The plate closes the end of an extruded beam and takes the pull of the belt tensioner. 200 a year, indoors.

Measure y from the beam's front face and z from its mid-height. The beam is 50 x 74, with M4 threads at y 6.5 and 43.5, z 0 and -29. A rail seat 1 deep runs along the front face and out through the beam's end. Behind the plate is an open chamber from y 11.5 to 38.5. Two M5 screws at y 17 and 33, z 13, pass through the plate and draw on the belt. Together they press it against the beam with up to 1,300 N.

M6 nuts, 10 across flats, must still slide into the beam's slots with the plate on: two at the rear, z ±15, and one below, y 25. Each slot is 9.5 deep.

The tension screws press the plate onto the beam's end, so the M4 screws only keep it in place. What matters is bending across the open chamber. Each M5 pulls with 650 N at 5.5 from the chamber's edge: 3.6 N m. On a strip 20 wide, less the 5.5 hole, a 3 mm plate sees about 164 MPa, against 235 for S235. At 2 mm it would see 370 MPa and yield.

A flat steel shape with holes and notches is laser work: no tool, and every feature in one cut. It is then tumbled and blackened.

Three notches, 11 wide and 9.5 deep, leave the rear and bottom slots open to their full depth, so nuts can be added on the machine. The front edge stands back 1.5, clear of the rail seat. The outer corners are rounded to 1.

The part in CadQuery (millimetres):

```python
"""End plate, drawn lying flat: its x and y are the beam's y and z, from the same origin."""

import cadquery as cq

CLEAR = {4: 4.5, 5: 5.5, 6: 6.6}
SIDES = (-1, 1)
BEAM_D = 50
BEAM_H = 74
BELT_Y = BEAM_D / 2
SLOT_Z = 15
SLOT_DEPTH = 9.5
END_HOLE_IN = 6.5
END_HOLE_LOW = -29
END_HOLES = [(y, z) for y in (END_HOLE_IN, BEAM_D - END_HOLE_IN) for z in (0, END_HOLE_LOW)]
AXIS_UP = 13
PULL_Y = 8
PLATE_T, PLATE_IN, PLATE_R, PLATE_NOTCH_W = 3, 1.5, 1, 11

BOTTOM_NOTCH = [(BELT_Y + i * PLATE_NOTCH_W / 2, depth - BEAM_H / 2) for i, depth in ((-1, 0), (-1, SLOT_DEPTH), (1, SLOT_DEPTH), (1, 0))]
REAR_NOTCHES = [(BEAM_D - depth, k * SLOT_Z + i * PLATE_NOTCH_W / 2) for k in SIDES for i, depth in ((-1, 0), (-1, SLOT_DEPTH), (1, SLOT_DEPTH), (1, 0))]
PLATE_OUTLINE = [(PLATE_IN, BEAM_H / 2), (PLATE_IN, -BEAM_H / 2), *BOTTOM_NOTCH, (BEAM_D, -BEAM_H / 2), *REAR_NOTCHES, (BEAM_D, BEAM_H / 2)]
PULL_HOLES = [(BELT_Y + i * PULL_Y, AXIS_UP) for i in SIDES]

plate = (
    cq.Workplane("XY")
    .polyline(PLATE_OUTLINE)
    .close()
    .extrude(PLATE_T)
    .edges("|Z and (<X or >X) and (<Y or >Y)")
    .fillet(PLATE_R)
    .faces(">Z")
    .workplane(origin=(0, 0, PLATE_T))
    .pushPoints(PULL_HOLES)
    .hole(CLEAR[5])
    .faces(">Z")
    .workplane(origin=(0, 0, PLATE_T))
    .pushPoints(END_HOLES)
    .hole(CLEAR[4])
)

result = plate
```
